This link ties a stool's leg to a collar that slides on the column.

- Collar end (datum): a 5 mm rivet through a fork whose slot is 2.9 mm wide, centred on the datum plane.
- Leg end: another 5 mm rivet, 170 mm away and parallel to the first. The leg is a 15 × 4 mm bar whose near face lies 6 mm to one side of the datum plane.
- Motion: level when the stool is open, 78° down when folded. It then lies almost parallel to the leg and beside it.
- Pull: 630 N at worst.
- Both joints must turn freely for the life of the stool, without rattling much.
- It is visible, gets knocked in transport and lives in damp rooms.
- 150,000 a year.

The link works in tension, so flat strip is enough: S235, 15 × 2.5 mm, pierced, cropped and bent in one die, then chromed. In the 2.9 mm slot it has 0.4 mm of side play.

The leg lies to one side, so the strip steps over by 4.35 mm. That leaves 0.4 mm between brace and leg at their rivet. The step starts 147 mm from the collar rivet, close to the leg end. The long straight part therefore stays 4.75 mm from the leg's face, and the two fold side by side.

The step moves the strip up to 3.8 mm off the line between the rivets. Bending there is 630 N × 3.8 mm on 15.6 mm³, about 153 MPa, and tension adds 17 MPa. S235 carries that.

The bends have an inside radius equal to the thickness. The 5.2 mm holes give the rivets 0.2 mm of play, and the round ends leave no corners.

The part in FreeCAD (millimetres):

```python
"""Brace."""

from math import radians, tan

import FreeCAD as App
import Part
from FreeCAD import Vector

PLAY, SIDE_PLAY = 0.2, 0.4  # in every pivot: across the rivet, and along it as its tail is set
BAR_W = 15  # legs and braces
LEG_T = 4
LEG_JOG = 8
BRACE_T, BRACE_SPAN = 2.5, 170
BRACE_JOG_AT, BRACE_JOG_ANGLE = 147, 30
BRACE_JOG = LEG_JOG - LEG_T / 2 - SIDE_PLAY - BRACE_T / 2
RIVET_D = 5
RIVET_HOLE = RIVET_D + PLAY


def jogged_strip(start, at, offset, angle, end, thick, width):
    run = offset / tan(radians(angle))
    miter = thick / 2 * tan(radians(angle / 2))
    upper = [Vector(at + miter, thick / 2, 0), Vector(at + run + miter, thick / 2 - offset, 0)]
    lower = [Vector(at - miter, -thick / 2, 0), Vector(at + run - miter, -thick / 2 - offset, 0)]
    outline = [
        Vector(start, thick / 2, 0),
        *upper,
        Vector(end, thick / 2 - offset, 0),
        Vector(end, -thick / 2 - offset, 0),
        *reversed(lower),
        Vector(start, -thick / 2, 0),
    ]
    face = Part.Face(Part.makePolygon(outline + outline[:1]))
    face.translate(Vector(0, 0, -width))
    strip = face.extrude(Vector(0, 0, 2 * width))

    def corner(point):
        return min(strip.Edges, key=lambda e: e.CenterOfMass.distanceToPoint(point))

    # inside of the bends
    strip = strip.makeFillet(thick, [corner(lower[0]), corner(upper[1])])
    # outside of the bends
    strip = strip.makeFillet(2 * thick, [corner(upper[0]), corner(lower[1])])
    return strip


# the strip runs past both ends, which the outline then rounds
strip = jogged_strip(
    -BAR_W, BRACE_JOG_AT, BRACE_JOG, BRACE_JOG_ANGLE, BRACE_SPAN + BAR_W, BRACE_T, BAR_W
)

r = BAR_W / 2
y = -2 * BRACE_JOG
slot = Part.Wire([
    Part.LineSegment(Vector(0, y, -r), Vector(BRACE_SPAN, y, -r)).toShape(),
    Part.Arc(
        Vector(BRACE_SPAN, y, -r), Vector(BRACE_SPAN + r, y, 0), Vector(BRACE_SPAN, y, r)
    ).toShape(),
    Part.LineSegment(Vector(BRACE_SPAN, y, r), Vector(0, y, r)).toShape(),
    Part.Arc(Vector(0, y, r), Vector(-r, y, 0), Vector(0, y, -r)).toShape(),
])
outline = Part.Face(slot).extrude(Vector(0, 4 * BRACE_JOG, 0))

brace = strip.common(outline)
for x in (0, BRACE_SPAN):
    brace = brace.cut(
        Part.makeCylinder(RIVET_HOLE / 2, 4 * BRACE_JOG, Vector(x, y, 0), Vector(0, 1, 0))
    )

result = brace
Part.show(result)
```
